A hand-moved table floats on air over a ground, nickel-plated steel plate. This part links it to a steel tongue that keeps it square, and must let it slide front to back and turn by ±2°.

Heights count from the plate's top.
- Tongue: from 0.5 to 4.5 mm, with a slot 10 mm wide along the travel.
- Slot ends: rubber discs whose faces are 72 mm apart. The table needs 52 mm of travel between them.
- Table: a fixed 5 mm dowel hangs down to 1.5 mm; the table's underside around it is at 5 mm.

The table can run into its stops: expect 370 N across the slot and 200 N along it. There is no lubrication, because the plate must stay clean for the air film. The table must lift off without tools. We need 60 a year.

The part has to slide in a slot, turn on a pin and run dry on steel. Phosphor bronze does that and wears before the ground plate does. It is a plain block, milled from both sides.

Length follows from the stops: 72 - 52 = 20 mm. Width is 9.94 mm, which leaves 0.06 mm in the slot. The block stands on the plate and is 4.5 mm high, flush with the tongue and 0.5 mm below the table.

The 5.05 mm hole goes right through, so the dowel turns freely and lifts out. They overlap by 3 mm. Lead-in and dowel chamfer take 0.8 mm of that, so 370 N press with 370 / (5 x 2.2) = 34 MPa. The corners have a radius of 2.5 mm, which leaves 15 mm of straight flank; over the tongue's 4 mm that gives 6 MPa. A 0.3 mm lead-in at the top helps the dowel find its hole.

The part in OpenSCAD (millimetres):

```openscad
// Shoe.

$fn = 96;

TONGUE_T = 4;
SHOE_W = 10;
SHOE_L = 20;
STAGE_GAP = 0.5;
eps = 0.01;

// A block whose upright edges are rounded.
module pad(x, y, z, r) {
    linear_extrude(z)
        offset(r = r)
            square([x - 2 * r, y - 2 * r], center = true);
}

// A hole down from z = 0, with a conical lead-in.
module hole(d, depth, lead) {
    translate([0, 0, -depth - eps])
        cylinder(d = d, h = depth + 2 * eps);
    translate([0, 0, -lead])
        cylinder(r1 = d / 2, r2 = d / 2 + lead + eps, h = lead + eps);
}

difference() {
    pad(SHOE_W - 0.06, SHOE_L, TONGUE_T + STAGE_GAP, 2.5);
    translate([0, 0, TONGUE_T + STAGE_GAP])
        hole(5.05, TONGUE_T + STAGE_GAP, 0.3);
}
```
